We need the cutting edge of a loader bucket, 2,591 mm wide over its end plates. It is pushed into soil, gravel and frozen manure, and slides on concrete with the bucket level.

The bucket's sheet floor is welded on top of it, starting 165 mm behind the cutting edge. Measured from the middle of the bucket, it takes bolt-on edges on 5/8 in bolts: eleven at 228.6 mm pitch, and one more 76.2 mm beyond each end. The nuts, 24 mm across flats, sit on top.

Rolling back, the bucket cylinders can put 42.5 kN on a single spot of the edge. One per bucket, 200 a year.

Wear and the single-spot load decide it. The lip is 19.05 mm wear steel of 450 HB. If the load spreads at 45° to each side, bending behind the bevel is about 350 MPa, or 440 MPa across a bolt hole. This steel yields at more than twice that. Structural steel would bend, and wear sooner.

It is 203.2 mm deep, so the floor laps onto it by 38 mm and can be welded along both edges of the lap. The underside is flat, to slide on the ground.

The bevel is on top, at 30°, and stops at a 3 mm land, because a sharp edge would chip. A load on one point may still dent the land. The full 42.5 kN on one point may also bend the first 13 mm of the bevel: the lip is under 10.5 mm thick there, and the same sum passes the steel's yield of about 1,150 MPa. Among rocks or roots the lip must therefore carry a bolt-on edge, which reaches out ahead of the bevel and can be replaced when it bends. The bevel ends 27.8 mm back. The 17.5 mm holes are 45 mm back, so the nuts sit wholly on flat steel.

Outline and holes are laser-cut and the bevel is ground. A steel this hard is preheated before welding.

CAD program (CadQuery, mm):

```python
"""Lip."""

import math
import cadquery as cq

BLOCK = 19.05
BUCKET_W = 2591
LIP_W = 203.2
LIP_BEVEL, LIP_LAND = 30, 3
LIP_RUN = (BLOCK - LIP_LAND) / math.tan(math.radians(LIP_BEVEL))
LIP_PITCH, LIP_END, LIP_ROW, LIP_HOLE = 228.6, 76.2, 45, 17.5
LIP_HOLES = [k * LIP_PITCH for k in range(-5, 6)] + [s * (5 * LIP_PITCH + LIP_END) for s in (-1, 1)]

lip = (
    cq.Workplane("XZ")
    .polyline([(0, 0), (LIP_W, 0), (LIP_W, BLOCK), (LIP_RUN, BLOCK), (0, LIP_LAND)])
    .close()
    .extrude(BUCKET_W / 2, both=True)
    .copyWorkplane(cq.Workplane("XY", origin=(0, 0, BLOCK)))
    .pushPoints([(LIP_ROW, y) for y in LIP_HOLES])
    .hole(LIP_HOLE)
)

result = lip
```
